The front cover of a delivery robot's spine also holds its advertising screen. Heights are from the floor, y is forward from the drive axle, x from the middle.

- Three steel ties, 50 high, have their front faces at y = 205 and centres at heights 388, 690 and 1007. All have M4 threads at x ±76, but the middle pair lies behind the screen.
- Screen: a bare module, 292 x 496 x 11, centred at height 712. It hangs on two angles, each held by two 4.2 mm screws for plastic at x ±85, heights 453.5 and 970.5.
- Glass of 308 x 546 x 3 is stuck over it with tape 5 wide and 0.6 thick.
- The screen's leads go through to the rear at height 935.
- The screen's controller, a board of 100 x 50, stands on the seat's back, on four 2.9 mm screws for plastic at x -98 and -6, heights 849 and 891.
- The rear cover joins at y = 198, 386 wide.
- A neck 124 wide leaves through the top. Four M4 screws hold it to the top tie at x ±45, heights 995 and 1019, and are driven through this cover once it is on.
- Screen and glass weigh 3 kg. 1,500 a year.

The screen sets the shape. I sink a seat of 294 x 534 mm into the cover: 1 mm beside the module, and 19 mm at each end for its angles. The seat is 18 mm deep. With the module 4 mm off the floor, 2.6 mm remains between it and the glass. Round the seat runs a ledge nearly 7 mm wide at the ends and 5.7 mm at its narrowest, in the corners. The glass has 1 mm of play all round, which leaves 4.7 mm under it there, so the 5 mm tape is cut with inner corners of 5 mm radius: it narrows to 4.2 mm in them and stays on the ledge.

ABS, injection moulded with 3 mm walls, forms the seat, the bosses and the outer skin together. Two lips, each 30 mm wide, sit on the middle tie's top edge, so the screen's weight doesn't hang on the fixing screws alone. Those four M4 screws sit in sunk wells, and clamp through metal sleeves pressed into the wells' floors.

A 96 x 26 mm port lets the screen's leads through. At the top, a slot 127 mm wide passes the neck, and its sides lean 3° where the mould halves shut together.

The model, in CadQuery:

```python
"""Spine front."""

import math
import cadquery as cq

wall = 3
draft, shut_draft = 1, 3  # the edge of a window leans more, as the mould's halves shut on each other there
boss_d, boss_pilot = 8.4, 3.3  # for ST4.2 screws
well_d, well_wall = 10, 2  # sunk screw seats
limiter_d = 6.5
limiter_press = 0.05
seam_gap = 0.5
tongue_h, tongue_play = 2.5, 0.2  # each back cover has a tongue in a rebate of its front cover
surround_top = 328
tube = 30
frame_y = 186
frame_front = frame_y + tube / 2
tie_size, tie_levels = (342, 50, 4), (388, 690, 1007)
tie_front = frame_front + tie_size[2]
front_screw_x = 76
screen_size, screen_y, screen_z = (292, 496, 11), tie_front + wall, 712  # a bare 21.5 inch LCD module, with M3 holes in its short edges
tub_size = (294, 534)
angle_screw_xs = (-85, 85)
angle_screw_z = 10.5
angle_boss_l = 12
angle_screws = [(x, screen_z + end * (screen_size[1] / 2 + angle_screw_z)) for end in (-1, 1) for x in angle_screw_xs]
screen_port, screen_port_z = (96, 26), 935
controller_at = (-52, tie_front - 5, 870)
controller_holes = [(x, z) for x in (-46, 46) for z in (-21, 21)]
controller_pilot_l = 6  # cored on into the tub's floor, clear of the screw's point
controller_screws = [(controller_at[0] + x, controller_at[1], controller_at[2] + z) for x, z in controller_holes]
neck_holes = [(x, z) for x in (-45, 45) for z in (-12, 12)]
spine_z = surround_top + seam_gap
spine_half, spine_back, spine_seam, spine_front = 193, 160, 198, 226
front_corners = (42, 45, 72, 98, 110, 112, 106, 92)  # by collar row
collar_rows = [  # z, half width, back y, seam y
    (1005, spine_half, spine_back, spine_seam), (1031, spine_half, 159, 197), (1055, 192.5, 154, 189), (1077, 191, 147, 174),
    (1096, 187, 139, 158), (1111, 179, 132, 145), (1121, 166, 127, 136), (1128, 146, 123, 130)]
roof = [(100, 1123), (132, 1126), (138, 1125), (240, 1054)]  # y, z: the spine's top, under the head
saddle_y, saddle_z, saddle_r = 137, 1117, 1100  # its edge dips in the middle
sensor_pilot = (2.3, 5.4)
spine_tongue = (189.8, 191.1, 660, 670)  # inner and outer x, length and middle height
ledge_xs, ledge_size = (-90, 90), (30, 2, 4)  # on these the screen's seat rests on the middle tie
glass_size = (308, 546)
sprue_hole = 6  # the cover fills from two sprues near its middle line, behind the screen; they are drilled out
front_sprues = [(20, tie_front, z) for z in (530, 900)]
neck_half = 62
FORE = (0, 1, 0)
AFT = (0, -1, 0)


def facing(at, way):
    """A plane through a point, with its x across the robot."""
    return cq.Plane(at, (1, 0, 0), way)


def pocket(at, way, size, r, depth, taper=draft):
    """A rounded block that has its size at a point and grows along a way."""
    profile = cq.Sketch().rect(*size).vertices().fillet(r)
    return cq.Workplane(facing(at, way)).placeSketch(profile).extrude(depth, taper=-taper)


def peg(at, way, d, length, taper=draft):
    """A round pin that has its diameter at a point and grows along a way."""
    at, way = cq.Vector(at), cq.Vector(way)
    if taper:
        return cq.Solid.makeCone(d / 2, d / 2 + length * math.tan(math.radians(taper)), length, at, way)
    return cq.Solid.makeCylinder(d / 2, length, at, way)


def inward(curve, by):
    """A row of points moved square to their curve, to its left."""
    out = []
    for k, (a, b) in enumerate(curve):
        (a0, b0), (a1, b1) = curve[max(k - 1, 0)], curve[min(k + 1, len(curve) - 1)]
        step = math.hypot(a1 - a0, b1 - b0)
        out.append((a - by * (b1 - b0) / step, b + by * (a1 - a0) / step))
    return out


def spine_section(z, half, far, seam, corner):
    """Half of the spine's section, from its flat face to a little past the seam."""
    rim = seam + math.copysign(2, seam - far)
    flat = half - corner
    edges = [
        cq.Edge.makeBezier([
            cq.Vector(side * flat, far, z),
            cq.Vector(side * (flat + 0.55 * (half - flat)), far, z),
            cq.Vector(side * (half - 0.3), (rim + far) / 2, z),
            cq.Vector(side * half, rim, z),
        ])
        for side in (-1, 1)
    ]
    edges.append(cq.Edge.makeLine(cq.Vector(-flat, far, z), cq.Vector(flat, far, z)))
    edges.append(cq.Edge.makeLine(cq.Vector(-half, rim, z), cq.Vector(half, rim, z)))
    return cq.Wire.combine(edges)[0]


def spine_body(under=0):
    edge = inward([(half, z) for z, half, _, _ in collar_rows], under)
    collar = [
        spine_section(z, half, spine_front - under, row[3] + under * 0.1 * k - under / 3, front_corners[k] - under)
        for k, ((half, z), row) in enumerate(zip(edge, collar_rows))
    ]
    column = cq.Solid.extrudeLinear(
        cq.Face.makeFromWires(collar[0]), cq.Vector(0, 0, spine_z - 20 - collar_rows[0][0]))
    bottom = spine_z - (4 if under else 0)
    side_view = (
        cq.Workplane("YZ")
        .polyline([(roof[0][0], bottom), (roof[-1][0], bottom), *inward(roof[::-1], under)])
        .close()
        .extrude(spine_half + 10, both=True)
    )
    centre = saddle_z + saddle_r
    saddle = (  # with draft both ways from the seam
        cq.Workplane("YZ")
        .polyline([(saddle_y + y, centre + r) for y, r in (
            (-50, 0), (50, 0), (50, saddle_r + under + 0.6), (0, saddle_r + under), (-50, saddle_r + under + 0.6))])
        .close()
        .revolve(360, (0, centre), (1, centre))
    )
    return (
        cq.Workplane(obj=cq.Solid.makeLoft(collar[:4]))
        .union(cq.Solid.makeLoft(collar[3:]))
        .union(column)
        .intersect(side_view)
        .cut(saddle)
    )


def spine_beyond():
    """All that lies across the seam from the front cover."""
    seam = [(y + seam_gap / 2, z) for z, _, _, y in collar_rows]
    return (
        cq.Workplane("YZ")
        .spline(seam, tangents=[(0, 1), (-0.7, 0.7)])
        .lineTo(seam[-1][0], 1250)
        .lineTo(-100, 1250)
        .lineTo(-100, 200)
        .lineTo(seam[0][0], 200)
        .close()
        .extrude(300, both=True)
    )


def spine_rebates(play):
    """The rebate on each side of the seam that takes a tongue with sloping ends."""
    inner, outer, length, middle = spine_tongue
    inner, outer, length = inner - 10 * play, outer + play, length + 10 * play
    outlines = [
        cq.Workplane(facing((0, spine_seam + y, middle), FORE))
        .moveTo((a + b) / 2, 0)
        .rect(b - a, length - 2 * run)
        .val()
        for y, a, b, run in ((-seam_gap / 2, inner, outer, 0), (tongue_h + 2 * play, inner + 0.05, outer - 0.3, 4))
    ]
    return cq.Workplane(obj=cq.Solid.makeLoft(outlines, True)).mirror("YZ", union=True)


def screen_tub(by=0):
    """The sunk seat of the large screen, or with "by" the surface that far behind it."""
    return (
        pocket((0, screen_y - by, screen_z), FORE, [side + 2 * by for side in tub_size], 2 + by,
               spine_front - screen_y + (by - 2 if by else 1))
        .faces("<Y")
        .edges()
        .fillet(wall / 2 + by)
    )


def spine_front_room():
    """The room behind the front cover's wall and round the screen's seat, with its corners rounded"""
    inside = spine_front - wall
    root = cq.selectors.BoxSelector(
        (-glass_size[0] / 2, inside - 0.1, screen_z - glass_size[1] / 2),
        (glass_size[0] / 2, inside + 0.1, screen_z + glass_size[1] / 2),
        boundingbox=True,
    )
    return (
        spine_body(wall)
        .faces("%PLANE")
        .filter(lambda f: f.normalAt().z > 0.5)
        .sort(lambda f: f.Area())[-1]  # under the roof
        .edges()
        .filter(lambda e: e.positionAt(0.5).y > spine_back)
        .fillet(wall)
        .cut(screen_tub(wall))
        .edges(root)
        .fillet(wall / 2)
    )


cover = spine_body().cut(spine_front_room()).cut(spine_beyond()).cut(spine_rebates(tongue_play))

for x in ledge_xs:
    at = (x, tie_front, tie_levels[1] + (tie_size[1] + ledge_size[1]) / 2)
    cover = cover.union(pocket(at, AFT, ledge_size[:2], 0.5, ledge_size[2], -0.5))

cover = cover.cut(screen_tub())
cover = cover.cut(pocket((0, spine_front - 1, screen_z), FORE, (glass_size[0] + 2, glass_size[1] + 2), 13, 2, 0))

for x, z in angle_screws:
    cover = cover.union(peg((x, tie_front - angle_boss_l, z), FORE, boss_d, angle_boss_l + 1, 0.6))
    cover = cover.cut(peg((x, screen_y, z), AFT, boss_pilot + 0.2, angle_boss_l + wall, -0.6))

for tip in controller_screws:
    cover = cover.union(peg(tip, FORE, 6.4, tie_front - tip[1] + 1, 0.6))
    cover = cover.cut(peg(tip, FORE, sensor_pilot[0], controller_pilot_l, 0))

cover = cover.cut(pocket((0, tie_front, screen_port_z), FORE, screen_port, 6, wall, 0))

# sunk screw seats: the cup, and the room in it for head and limiter
well_depth = spine_front - tie_front - 1.5
for x in (-front_screw_x, front_screw_x):
    for z in tie_levels[::2]:
        cover = cover.union(peg((x, tie_front, z), FORE, well_d + 2 * well_wall, well_depth))
        cover = cover.cut(peg((x, tie_front + wall, z), FORE, well_d, well_depth))
        cover = cover.cut(peg((x, tie_front, z), FORE, limiter_d - limiter_press, wall, 0))

for x, z in neck_holes:  # for the driver
    cover = cover.cut(peg((x, spine_front - 5, tie_levels[-1] + z), FORE, well_d, 6, 0))

# where the head's bracket and the loom pass the spine's top
cover = cover.cut(pocket((0, tie_front - 14, 1074.5), FORE, (2 * neck_half + 3, 21), 2, 36, shut_draft))

for at in front_sprues:
    cover = cover.cut(peg(at, FORE, sprue_hole, wall, 0))

result = cover
```
